Rear guard of a small classroom robot car that weighs 1 kg. It must meet walls and chair legs before the rear tyres and the cable loops do.

Datum: midway between two post tops, x rearward, y sideways, z up.
- The posts stand at y ±23 and take M3 screws from above.
- Rear tyres: outer faces at y ±83, rearmost point at x 12.5, tops 2 mm below the post tops and 20 mm ahead of the posts.
- Cable loops reach x 15.5 within y ±13, at the height of the post tops. They need their room.
- Lead the tyres and cables by about 10 mm, both sideways and rearward.
- Stay within y ±105 and x 45.
- People will snatch the car up by this part: 30 N.
- Indoor use, bare hands, 2,000 a year.

All the points to be guarded can be covered from one level, so this is a flat piece, laser-cut from 1.2 mm spring stainless 301, deburred and polished for bare hands. No bend and no die are needed.

The tips reach y ±93.5, 10.5 mm outside the tyres. Behind the tyres the edge lies at x 24.5, 12 mm past them. In the middle the front edge is set back to x 17, so the cable loops pass in front of it with 1.5 mm to spare, and the strip behind them ends at x 26.5.

Two lugs reach forward to the posts. Lifting at the middle puts 30 N × 24 mm on two sections 8.8 mm wide: 720 / (2 × 2.1) ≈ 170 MPa, which spring steel takes without a set. A lift by one tip also twists a lug and needs a test. Corners are rounded to 2.5 mm. The sheet also has four slots.

The model, in build123d:

```python
"""Wing. Here x starts at the front axle, 198 mm ahead of the brief's datum; y and z are the brief's, and the underside lies on z = 0."""

from build123d import *

SIDES = (-1, 1)  # left, right
CUT = Mode.SUBTRACT
M3_CLEAR = 3.4
GUARD_T = 1.2
TAIL_POSTS = [(198, s * 23) for s in SIDES]
WING_EDGE = [(215, 15), (207, 19), (194.5, 18.5), (194.5, 27), (205, 28), (212, 34), (215, 52), (213, 70), (209, 81), (197, 88), (200, 93.5),
             (209, 93.5), (223, 85), (226.5, 78), (222.5, 74), (222.5, 41), (229.5, 30), (224.5, 14)]
WING_SLOTS = [((204.5, 88.5), (219.5, 80), 3.6), ((219.5, 39), (219, 29), 2)]


def outline(points, plane=Plane.XY, radius=0):
    """A closed polygon on a plane, its corners rounded if a radius is given."""
    with BuildSketch(plane) as sketch:
        with BuildLine():
            Polyline(*points, close=True)
        make_face()
        if radius:
            fillet(sketch.vertices(), radius)
    return sketch.sketch


def both_sides(half):
    """The right half of an outline, followed by its mirror image."""
    return [*half, *[(x, -y) for x, y in reversed(half)]]


def holes(places, d):
    with Locations(*places):
        Circle(d / 2, mode=CUT)


def slot_pairs(slots):
    """Cuts each slot (from, to, width) on the right side and on the left."""
    for a, b, width in slots:
        for s in SIDES:
            start, end = Vector(a[0], s * a[1]), Vector(b[0], s * b[1])
            SlotCenterPoint((start + end) / 2, end, width, mode=CUT)


with BuildPart() as wing:
    with BuildSketch():
        add(outline(both_sides(WING_EDGE), radius=2.5))
        holes(TAIL_POSTS, M3_CLEAR)
        slot_pairs(WING_SLOTS)
    extrude(amount=GUARD_T)

result = wing.part
```
